Harnesses in the nose of a driverless truck cross an open bay between two upright steel walls, and need something to be tied to halfway. Please design that support.

The walls' inner faces are 532 mm apart. Each is 5 mm thick and has one clear hole of 6.6 mm, the two holes in line. Bundles are up to 18 mm thick and are held by ordinary cable ties at any point along the span. Allow for a fitter pulling 200 N at the middle. The support goes in after the controls behind it, and must come out again from outside the walls without disturbing them. Indoor, dry. There are two in each truck, so 800 a year.

A round bar suits cable ties: they can sit anywhere along it and there is no edge to cut them. I take 16 mm S235. With 200 N at mid-span the moment is 200 × 532/4 = 26.6 N m, and over 402 mm³ that is 66 MPa, well under yield.

The bar is sawn to 532 so that it just fills the gap. Each end is tapped M6 on the axis, 14 deep, and drilled to 17. An M6 × 16 screw through the 5 mm wall engages 11 mm and can't bottom. Both screws come out from outside, and the bar then lifts away toward the nose, the upper one once the controller's guard is off. Sixteen millimetres also leaves 5 mm of steel round each thread. Nothing is welded, so the bar is painted by itself.

CAD program (CadQuery, mm):

```python
"""Cable bar."""

import cadquery as cq

PITCH = {3: 0.5, 4: 0.7, 5: 0.8, 6: 1, 8: 1.25, 10: 1.5, 12: 1.75, 16: 2}
MAST_Y = 260
WALL_T = 6
BAY_Y = MAST_Y + WALL_T
CABLE_BAR_D = 16


def blind_thread(body, d, face, depth):
    """Tapped from a face to a depth, drilled three pitches further."""
    return (
        body.faces(face)
        .workplane(origin=(0, 0, 0))
        .cboreHole(d - PITCH[d], d, depth, depth + 3 * PITCH[d])
    )


def make_cable_bar():
    bar = cq.Workplane("XY").circle(CABLE_BAR_D / 2).extrude(BAY_Y, both=True)
    for face in ("<Z", ">Z"):
        bar = blind_thread(bar, 6, face, 14)
    return bar


result = make_cable_bar()
```
